- Carries and turns both driven wheels of a small toy's swivelling drive unit.
- Datum: the middle of the axle, right below the upright drive spindle.
- Wheels: hubs from 9.7 to 13.5 on both sides, bores 1.94. Both must turn with the axle.
- Bevel gear: on the right, from 2.4 to 5.4, bore 1.94. It must end up at exactly this place when it is pushed on.
- Housing: plain plastic bores of 2.15, from 8.0 to 9.5 on both sides and from 5.5 to 6.7 on the right.
- The spindle ends 2.4 above the axle's axis.
- A ring of radius 17 surrounds the unit.
- Torque up to 49 mN m; 0.75 N on each wheel; 217 rpm.
- Damp floors, no later oiling. 100,000 a year.

The bores fix a 2.0 shaft: 0.15 of play in the housing and a press fit in wheels and gear. At 49 mN m it sees 16 x 49 / (π x 2³) = 31 MPa in torsion, so soft steel is ample.

The gear needs a stop. Between 2.4 on each side of the middle the shaft is 2.5 thick, and the gear is pressed up against that shoulder, so no gauge is needed. The thick part's radius of 1.25 stays 1.15 clear of the spindle's end.

At this volume a headed wire blank gives the step without turning the rest away. Nickel plating keeps it from rusting in the housing.

The axle is 27 long and ends flush with the wheels, so nothing stands out to catch a finger. Both ends are pointed by 0.25 to start the press fits.

The model, in FreeCAD:

```python
"""Drive axle, drawn upright along Z, with its middle at the origin."""

import FreeCAD as App
import Part
from FreeCAD import Vector

SHAFT_D = 2.0
SHOULDER_D = 2.5  # of the thick middle, where the pressed gear stops
WHEEL_W = 3.8
WHEEL_Y = 9.7
MITRE_TOE = 2.4
SHAFT_R, POINT = SHAFT_D / 2, 0.25
AXLE_END = WHEEL_Y + WHEEL_W  # both wheels are pressed on flush with its ends
AXLE_STEP = (-MITRE_TOE, MITRE_TOE)


def stepped(low, step, high):
    """The profile of a shaft with pointed ends, and a thicker length between its two shoulders."""
    return [(0, low), (SHAFT_R - POINT, low), (SHAFT_R, low + POINT), (SHAFT_R, step[0]), (SHOULDER_D / 2, step[0]),
            (SHOULDER_D / 2, step[1]), (SHAFT_R, step[1]), (SHAFT_R, high - POINT), (SHAFT_R - POINT, high), (0, high)]


AXLE_PROFILE = stepped(-AXLE_END, AXLE_STEP, AXLE_END)

points = [Vector(x, 0, z) for x, z in AXLE_PROFILE]
profile = Part.Face(Part.makePolygon(points + points[:1]))

result = profile.revolve(Vector(0, 0, 0), Vector(0, 0, 1), 360)
Part.show(result)
```
